A side brush on a floor robot is driven through two gear stages. We need the double gear between motor and brush.

It turns on a fixed steel pin of 2 mm. Motor and brush share one axis, 17.5 mm from that pin. Heights are from the floor. The motor's steel pinion has 10 teeth, module 0.5, shift +0.4, and covers 22.9 to 26.9 mm. The brush's acetal gear has 59 teeth, module 0.5, shift −0.3, and covers 19.0 to 22.5; it is 30.2 mm across. The pressure angle is 20 degrees. The total reduction should be about 32 to 1. Thrust faces lie at 18.85 and 26.35 mm, and the housing leaves a radius of 16 mm round the pin.

The motor runs at 4,800 rpm and stalls at 0.008 N m, until the controller cuts it off. Quiet running matters. 200,000 a year.

The shared axis sets both meshes to 17.5 mm, so with module 0.5 each pair adds up to 70 teeth: 60 against the motor's 10, and 11 against the brush's 59. Together that's 6 x 5.36 = 32.2 to 1. The shifts of −0.4 and +0.3 mirror those of the mates.

The large gear lies at 23.2 to 26.2 mm and passes 0.7 above the brush's gear. The small one runs from 19.0 up to it. That leaves 0.3 mm of end play between the thrust faces.

At stall the small teeth carry 0.048 / 0.00275 = 17 N over 3.5 mm, about 33 MPa at the root, which nylon stands for the moment before cut-off. PA6 also runs quietly and wears well against the acetal gear, better than acetal on acetal would. I mould both gears as one piece, with a 2.2 mm bore. Pockets 1.5 mm deep between hub, three spokes and rim even out the walls, so the teeth shrink round.

The part in CadQuery (millimetres):

```python
"""Brush idler."""

import math
import cadquery as cq

RUN = 0.2
CASE_T = 1.6
BACKLASH = 0.08
GEAR_PIN = 2
BRUSH_STAGES = [(0.5, 10, 60, 0.4), (0.5, 11, 59, 0.3)]
BOX_Z = 17
BOX_TOP = 28.4


def polar(r, angle):
    return r * math.cos(math.radians(angle)), r * math.sin(math.radians(angle))


def tip_r(module, count, shift):
    return module * (count / 2 + 1 + shift)


def teeth(module, count, shift, z0, z1, phase=0, backlash=BACKLASH):
    """An involute gear of 20 degrees with a tooth at the phase angle."""
    pressure = math.radians(20)
    base = module * count / 2 * math.cos(pressure)
    tip = tip_r(module, count, shift)
    root = module * (count / 2 - 1.25 + shift)

    def involute(a):
        return math.tan(a) - a

    def half(r):
        thickness = (math.pi / 2 + 2 * shift * math.tan(pressure) - backlash) / count
        return math.degrees(thickness + involute(pressure) - involute(math.acos(min(base / r, 1))))

    foot = base if base > root + 0.05 else root
    middle, pitch = foot + 0.45 * (tip - foot), 360 / count
    outline = cq.Workplane("XY", origin=(0, 0, z0)).moveTo(*polar(root, phase - half(foot)))
    for k in range(count):
        a = phase + k * pitch
        if foot > root:
            outline = outline.lineTo(*polar(foot, a - half(foot)))
        outline = (
            outline
            .threePointArc(polar(middle, a - half(middle)), polar(tip, a - half(tip)))
            .threePointArc(polar(tip, a), polar(tip, a + half(tip)))
            .threePointArc(polar(middle, a + half(middle)), polar(foot, a + half(foot)))
        )
        if foot > root:
            outline = outline.lineTo(*polar(root, a + half(foot)))
        outline = outline.threePointArc(
            polar(root, a + pitch / 2), polar(root, a + pitch - half(foot))
        )
    return outline.close().extrude(z1 - z0)


def pinion_of(stage, z0, z1, toward=180):
    module, count, _, shift = stage
    return teeth(module, count, shift, z0, z1, toward)


def wheel_of(stage, z0, z1, toward=0):
    """The stage's large gear, with a gap toward its pinion."""
    module, _, count, shift = stage
    return teeth(module, count, -shift, z0, z1, toward + 180 / count)


def core_out(stage, hub_d, face, depth, spokes=3):
    """Pockets between a gear's hub, spokes and rim."""
    module, _, count, shift = stage
    rim_d = module * (count - 2.5 - 2 * shift) - 3
    floor = cq.Workplane("XY", origin=(0, 0, face - depth))
    arms = floor.polarArray(rim_d / 2, 0, 360, spokes).rect(rim_d - hub_d / 2, 1.2).extrude(depth)
    return floor.circle(rim_d / 2).circle(hub_d / 2).extrude(depth).cut(arms)


BOX_FLOOR, BOX_CEILING, BOX_STEP = BOX_Z + CASE_T, BOX_TOP - 1.8, 23.2

gear = (
    wheel_of(BRUSH_STAGES[0], BOX_STEP, BOX_CEILING - 0.4, 180)
    .cut(core_out(BRUSH_STAGES[0], 6, BOX_CEILING - 0.4, 1.5))
    .union(pinion_of(BRUSH_STAGES[1], BOX_FLOOR + 0.4, BOX_STEP))
    .faces(">Z").workplane(origin=(0, 0, 0))
    .hole(GEAR_PIN + RUN)
)

result = gear
```
